Design the fixed stop that ends a robot's shoulder swing, both ways, in a crash. It sits on a flat cast-aluminium face, which runs from radius 101 (the edge of a trim ring) to 144 about the shoulder axis. Holes in that face will follow your part.

What hits it is a hexagon bolt head, 16 mm across flats, circling at radius 131 and reaching from 2.6 to 9 mm above the face. The head hangs from a boss 20 mm across, whose underside is 9 mm up and must never touch; the rest of the arm passes 14 mm up. Nylon pads, 20 × 7 mm and 15 mm thick, are bonded to your part and crush first, at 13 kN. The head should meet a pad at about 166.5° from mid-swing and steel at about 173°. 200 a year.

At 173° the bolt is 7° short of the block's centreline, which is 131 × sin 7° = 16 mm. Less the head's half width of 8 to 9 mm, that leaves a tongue about 14 mm wide. A pad on each side brings first contact to about 166.5°.

The block is 8 mm thick, so the boss clears it by 1 mm and only the bolt head strikes. The 21 mm long tongue stands on two 8 mm dowels at radii 124 and 134.5, on either side of the blow. The nearer one takes up to two thirds of it, 8,700 / 50.3 = 173 MPa in shear.

Behind the tongue the block widens to 36 mm for two M8 screws at radius 111. These only hold it down, and their heads stay inboard of the boss's path. The corners at the tongue's root have 3.3 mm radii, which a cutter leaves anyway.

C45 milled from bar takes the dowels' bearing pressure, 8,700 / (8 × 8) = 136 MPa, and needs no tooling.

The part in OpenSCAD (millimetres):

```openscad
// Stop block. Its origin lies on the cast face, 121.5 mm from the shoulder axis, with +x pointing away from that axis and +z up.

$fn = 96;

clear = 9;
counterbore = 15;

slip = 0.03;
stop_dowel = 8;
stop_floor = 3.5;
stop_screws = [for (side = [1, -1]) [-10.5, side * 9]];
stop_root = 3.3;
stop_corner = 1;
stop_size = [39, 36, 8];
stop_tongue = [21, 14];  // reach, width across
stop_dowels = [[2.5, 0], [13, 0]];

eps = 0.01;

// Vertical hole between two heights.
module drill(d, bottom, top) {
    translate([0, 0, bottom])
        cylinder(d = d, h = top - bottom);
}

module stop_holes() {
    high = stop_size[2];

    for (place = stop_screws)
        translate(place) {
            drill(clear, -eps, high + eps);
            drill(counterbore, stop_floor, high + eps);
        }

    for (place = stop_dowels)
        translate(place)
            drill(stop_dowel + slip, -eps, high + eps);
}

module stop_plan() {
    wide = stop_size[0];
    long = stop_size[1];
    reach = stop_tongue[0];
    across = stop_tongue[1];

    // Round the outer corners, then the roots of the tongue.
    offset(r = stop_corner) offset(delta = -stop_corner)
        offset(r = -stop_root) offset(delta = stop_root)
            union() {
                translate([-wide / 2, -long / 2])
                    square([wide - reach, long]);
                translate([-wide / 2, -across / 2])
                    square([wide, across]);
            }
}

difference() {
    linear_extrude(height = stop_size[2])
        stop_plan();
    stop_holes();
}
```
